The hollow fingertip of a puppet hand needs a cover that hides two cord knots, takes a 10 N knock and comes off with a thin tool whenever a cord is renewed. All heights are from the finger's last pin, along the finger: the open end is a flat rim facing 35° toward the palm and crossing the axis at 10.7 mm, 18.4 mm across outside and 16.4 mm inside; a window 4.1 mm wide and 1.8 mm high pierces the back wall, with its upper edge at 8.9 mm, and above 2.8 mm the cords' supports inside stay within 7 mm of the axis. Fifty a year are wanted.

A screw would need a boss among the knots, so the cap snaps in. It is printed in PA12 powder and tumbled, and PA12 bends far enough for a thin spring leg.

The lid is a 1 mm slice that continues the finger's outline, with its outer edge rounded to 0.4 mm. A 10 N knock on a spot of 2 mm radius at its middle gives about 3 × 10 / (2π × 1²) × (1 + 1.35 × ln(8.2 / 2)) = 14 MPa.

On a slope of 35° a flat lid would slide forward. A spigot 2 mm deep and 0.8 mm thick stops that, with 0.2 mm of play in the bore. It has a 4.6 mm gap at the front, and another at the back for the leg.

The leg is 3.5 mm wide, 0.8 mm thick and 7 mm long down to its barb. Its barb stands 0.45 mm past the bore's face and catches under the window's edge. Passing the bore strains it by 1.5 × 0.8 × 0.45 / 7² = 1.1%, which PA12 takes repeatedly. A pin pushed through the window frees it.

CAD program (CadQuery, mm):

```python
"""Middle cap."""

import math
import cadquery as cq


class Digit:
    def __init__(self, roll, root_d, tip_d, lips, tip, bevel):
        self.roll = roll
        self.root_d = root_d
        self.tip_d = tip_d
        self.lips = lips
        self.tip = tip
        self.bevel = bevel


MIDDLE = Digit(roll=-3, root_d=15, tip_d=18.5, lips=(-2.5, 12.5, 30, 51), tip=68.5, bevel=35)
WALL = 1  # segments are hollow
BALL_RATIO = 1.05  # ball to digit, so that the seam stays narrow
GAP = 0.5  # ball to cup
LIP_T = 0.8
WEB_T = 3.6  # web inside the tip, up which both cords run
BOSS_D = 5.6  # cheeks round the pin
LEAD_IN = 0.3
CAP_T = 1
CAP_EDGE_R = 0.4
SPIGOT_H, SPIGOT_T = 2, 0.8
SPIGOT_PLAY = 0.2
LEG_W, LEG_L, LEG_GAP = 3.5, 7, 0.6  # snap leg at the back of a finger's cap; a pin through the tip's window frees it
BARB, BARB_L = 0.45, 1.3  # over the edge that it catches, and its lead-in
BARB_PLAY = 0.1
FAR = 60  # length of cutters that run out into the air


def radius(digit, station):
    return (digit.root_d + (digit.tip_d - digit.root_d) * station / digit.tip) / 2


def is_tip(digit, k):
    return k == len(digit.lips) - 1


def joint(digit, k):
    """Pin's place along the digit."""
    lip = digit.lips[k]
    ball = BALL_RATIO * radius(digit, lip)
    rise = math.sqrt((ball + GAP) ** 2 - (radius(digit, lip) - LIP_T) ** 2)
    return lip + rise


def span(digit, k):
    """Pin to pin, or pin to tip."""
    return (digit.tip if is_tip(digit, k) else joint(digit, k + 1)) - joint(digit, k)


def upright(digit):
    """Undoes the roll: a finger's bevel and cap face the way that the palm does."""
    return cq.Location((0, 0, 0), (0, 0, 1), -digit.roll)


def shank(digit, k, low, high, extra=0):
    """The digit's cone, between two heights above a pin."""
    pivot = joint(digit, k)
    cone = cq.Solid.makeCone(
        radius(digit, pivot + low) + extra,
        radius(digit, pivot + high) + extra,
        high - low,
        pnt=cq.Vector(0, 0, low),
    )
    return cq.Workplane(obj=cone)


def tip_plane(digit):
    """The face on which a cap lies, in the tip segment."""
    end = cq.Location((0, 0, span(digit, len(digit.lips) - 1))) * upright(digit)
    return cq.Plane(end * cq.Location((0, 0, 0), (1, 0, 0), digit.bevel) * cq.Location((0, 0, -CAP_T)))


def tip_bore(digit, height):
    """Radius of a tip's hollow, at a height above its pin."""
    return radius(digit, joint(digit, len(digit.lips) - 1) + height) - WALL


def catch_height(digit):
    """Above a finger's last pin: the edge of the window under which its cap's barb catches."""
    bevel = math.radians(digit.bevel)
    return span(digit, len(digit.lips) - 1) - CAP_T / math.cos(bevel) + (digit.tip_d / 2 - WALL - SPIGOT_T) * math.tan(bevel) - LEG_L


def snap_profile(face, top, catch, lean=0):
    """Section of a snap's wall and barb: it stands just inside a bore of radius face, which widens by lean up to the top."""
    outer, inner, edge = face - SPIGOT_PLAY, face - SPIGOT_PLAY - SPIGOT_T, catch - BARB_PLAY
    return [(inner + lean, top), (inner, edge - BARB_L), (outer, edge - BARB_L), (face + BARB, edge), (outer, edge), (outer + lean, top)]


digit = MIDDLE

k, seat, catch = len(digit.lips) - 1, tip_plane(digit), catch_height(digit)
back = cq.Workplane(cq.Plane(upright(digit)))

spigot = (
    shank(digit, k, -BOSS_D, FAR, -WALL - SPIGOT_PLAY)
    .intersect(cq.Workplane(seat).rect(FAR, FAR).extrude(-SPIGOT_H))
    .faces("<Z").edges().chamfer(LEAD_IN)
    .cut(shank(digit, k, -BOSS_D, FAR, -WALL - SPIGOT_PLAY - SPIGOT_T))
    .cut(cq.Workplane().box(WEB_T + 2 * GAP, FAR, FAR).translate((0, -FAR / 2, 0)))  # clears the web
    .cut(cq.Workplane().box(FAR, BOSS_D + 2 * GAP, FAR).translate((0, 0, BOSS_D / 2 + GAP - FAR / 2)))  # and the pin's bosses
    .cut(back.box(LEG_W + 2 * LEG_GAP, FAR, FAR, centered=(True, False, True)))
)

top = catch + LEG_L + SPIGOT_H
leg = (
    cq.Workplane("XZ")
    .polyline(snap_profile(tip_bore(digit, catch), top, catch, tip_bore(digit, top) - tip_bore(digit, catch)))
    .close()
    .revolve(360, (0, 0), (0, 1))
    .intersect(back.box(LEG_W, FAR, FAR, centered=(True, False, True)))
    .cut(cq.Workplane(seat).rect(FAR, FAR).extrude(FAR))
)

result = (
    shank(digit, k, -digit.tip_d, FAR)
    .intersect(cq.Workplane(seat).rect(FAR, FAR).extrude(CAP_T))
    .faces(">Z").edges().fillet(CAP_EDGE_R)
    .union(spigot)
    .union(leg)
)
```
